- Supports the outer part of a corrugated web beside a narrow belt, between a cross-cutting knife and the next station. One each side; 60 a year.
- Datum: the belt's drive drum axis along the line, the centre line across it, and the floor.
- Board travels at 1,100 mm and is up to 1,000 mm wide. It must slide over without catching.
- The belt is 300 mm wide. Its bearings reach 223 mm from the centre line; its gearbox reaches 283 mm, but ends 88 mm along the line. Its tail shaft, 25 mm thick, lies 1,610 mm along the line and 1,047 mm high, and reaches 265 mm on one side.
- Two cross tubes carry the part: 80 mm wide, tops at 980 mm, centred 300 and 1,250 mm along the line.
- The knife's table begins at 1,770 mm. Frame posts begin 640 mm from the centre line.
- Load: light board only. Dry, dusty air.

The board needs a smooth shelf that bridges 870 mm between two tubes and stands 118 mm above them. A flat plate would need separate legs. One sheet of 2 mm DC01, laser-cut and folded twice into an upside-down channel, gives shelf and legs together.

The legs are 118 mm deep, so the top lies at 1,098 mm, 2 mm under the board's path. They also stiffen the long span, and their lower edges are welded where they cross the tubes.

The shelf is 300 mm wide, from 260 to 560 mm off the centre line. That clears the belt's bearings and passes the edge of the widest web by 60 mm. Shelf and legs run from 110 to 1,580 mm along the line, so they start 22 mm past the gearbox and end 17.5 mm short of the tail shaft. The section is symmetrical, so the same part fits both sides. White paint finishes it.

A square end toward the knife would catch the board: it stands after a 190 mm gap, and a leading edge that hangs more than 2 mm low runs against it. So a third fold bends a lip down by 30° at that end, 280 mm wide and 30 mm long. Its tip lies 17 mm under the board's path and 162 mm from the knife's table, and takes in a leading edge that hangs up to 17 mm low. The lip leaves 10 mm on each side for the legs' folds. It also passes the end of the tail shaft by 5 mm, so the belt can still be lifted out.

The model, in CadQuery:

```python
"""Table wing. x = 0 is its end near the drive drum, 110 from the drum's axis; y = 0 is the shelf's middle, 410 from the centre line;
z = 0 is the legs' lower edge, 980 above the floor. WING_X counts from the whole line's zero, where the drum's axis is at 6450."""

import math

import cadquery as cq

WING = (300, 118, 2)
LIP = (280, 26, 15)  # at the end toward the knife: width, and its slope's run and drop
WING_X = (6560, 8030)

width, height, sheet = WING
across, run, drop = LIP
length = WING_X[1] - WING_X[0]
bend = length + sheet  # the lip's fold lies just beyond the legs, so that it needs no relief cuts

# Bends have an inner radius of one thickness
inside = (
    cq.Workplane("XY")
    .box(length, width - 2 * sheet, height - sheet, centered=(False, True, False))
    .edges("|X and >Z")
    .fillet(sheet)
)
wing = (
    cq.Workplane("XY")
    .box(length, width, height, centered=(False, True, False))
    .edges("|X and >Z")
    .fillet(2 * sheet)
    .cut(inside)
)

slope = math.atan2(drop, run)
inner_bend = bend - sheet * math.tan(slope / 2)
lip = (
    cq.Workplane("XZ")
    .polyline(
        [
            (bend + run, height - drop),
            (bend, height),
            (length - 10, height),
            (length - 10, height - sheet),
            (inner_bend, height - sheet),
            (bend + run - sheet * math.sin(slope), height - drop - sheet * math.cos(slope)),
        ]
    )
    .close()
    .extrude(across / 2, both=True)
    .edges(cq.selectors.NearestToPointSelector((bend, 0, height)))
    .fillet(2 * sheet)
    .edges(cq.selectors.NearestToPointSelector((inner_bend, 0, height - sheet)))
    .fillet(sheet)
)

result = wing.union(lip)
```
